Each arm of a folding drone turns by hand on a hollow journal, and this small piece keeps it in its socket and marks its two end positions, 111° apart. We need 400,000 a year.

From the fold axis: the journal is 8.2 mm across and stands 0.8 mm above an ABS plate with an 8.4 mm socket. It has two pairs of pilots for 1.4 mm countersunk screws (heads 2.5 mm), each pair 2.7 mm either side of the axis: one pair is used on a left arm, the other on a right arm. Three 0.8 mm leads come up the middle and bend away over the top, so nothing may stand proud there.

Beside the socket is a springy ABS tab, its face 5.6 mm from the axis, with a V notch whose flanks rise at 55°. A nose of 0.45 mm radius reaching 6.1 mm from the axis would just fill the notch. Seen from the arm, the notch moves round by 111° between the end positions, and the line through the pair of pilots in use is square to the middle of that angle. The arm must hold against 9 mN m. Rotor thrust presses one edge on the plate with up to 6 N.

The piece rubs on ABS each time an arm folds. Moulded acetal slides on it without grease and keeps the shape of its noses.

It is a disc of 10.2 mm, which overlaps the socket by 0.9 mm all round. A skirt reaches 0.6 mm down over the journal and centres it, and the screws pass the detent's turning load on to the journal. The skirt ends 0.2 mm above the plate, which leaves the arm free to turn.

Two lobes stand 111° apart, one for each end position. They reach 6.4 mm from the axis, 0.3 mm further than the relaxed notch allows, so the tab stays bent and presses without play. At that radius 9 mN m is only 1.4 N.

The top is 1.4 mm thick, enough to sink the screw heads flush under the leads. A 2.3 mm hole passes their 1.7 mm bundle.

CAD program (CadQuery, mm):

```python
"""Pivot disc. Its seat on the journal is at z = 0."""

import math
import cadquery as cq

FOLD = 111
JOURNAL_D = 8.2
WIRE_BORE = 2.3
DISC_D = 10.2
DISC_T = 1.4
DISC_SCREW = 2.7
REGISTER, FLAT_HEAD_D = 0.6, 2.5  # the disc reaches so far down over its journal; its screws lie flush, under the leads
LOBE_R = 6.4
LOBE_NOSE = 0.45
LOBE_FLANK = 62

SIDES = (1, -1)


def outline(grow, z):
    """The lobe's closed wire at height z, a V with a round nose toward -x, moved outward by grow."""
    c, s = math.cos(math.radians(LOBE_FLANK)), math.sin(math.radians(LOBE_FLANK))
    nose, r = LOBE_R - LOBE_NOSE, LOBE_NOSE + grow
    base = DISC_D / 2 - 0.4 - grow
    half = (nose + r / c - base) * c / s
    return (
        cq.Workplane("XY", origin=(0, 0, z))
        .moveTo(-base, half)
        .lineTo(-nose - r * c, r * s)
        .threePointArc((-nose - r, 0), (-nose - r * c, -r * s))
        .lineTo(-base, -half)
        .close()
        .val()
    )


lobe = cq.Workplane(
    obj=cq.Solid.makeLoft([outline(grow, z) for grow, z in ((-0.2, -REGISTER), (0, 0.25 - REGISTER), (0, DISC_T))], True)
)

disc = cq.Workplane("XY", origin=(0, 0, -REGISTER)).circle(DISC_D / 2).extrude(REGISTER + DISC_T)
for s in SIDES:
    disc = disc.union(lobe.rotate((0, 0, 0), (0, 0, 1), s * FOLD / 2))

disc = disc.cut(cq.Workplane("XY").circle((JOURNAL_D + 0.15) / 2).extrude(-REGISTER))
disc = disc.cut(cq.Workplane("XY").circle(WIRE_BORE / 2).extrude(DISC_T))
disc = (
    disc.copyWorkplane(cq.Workplane("XY", origin=(0, 0, DISC_T)))
    .pushPoints([(0, s * DISC_SCREW) for s in SIDES])
    .cskHole(2 * 0.75, FLAT_HEAD_D + 0.1, 90)
)

result = disc
```
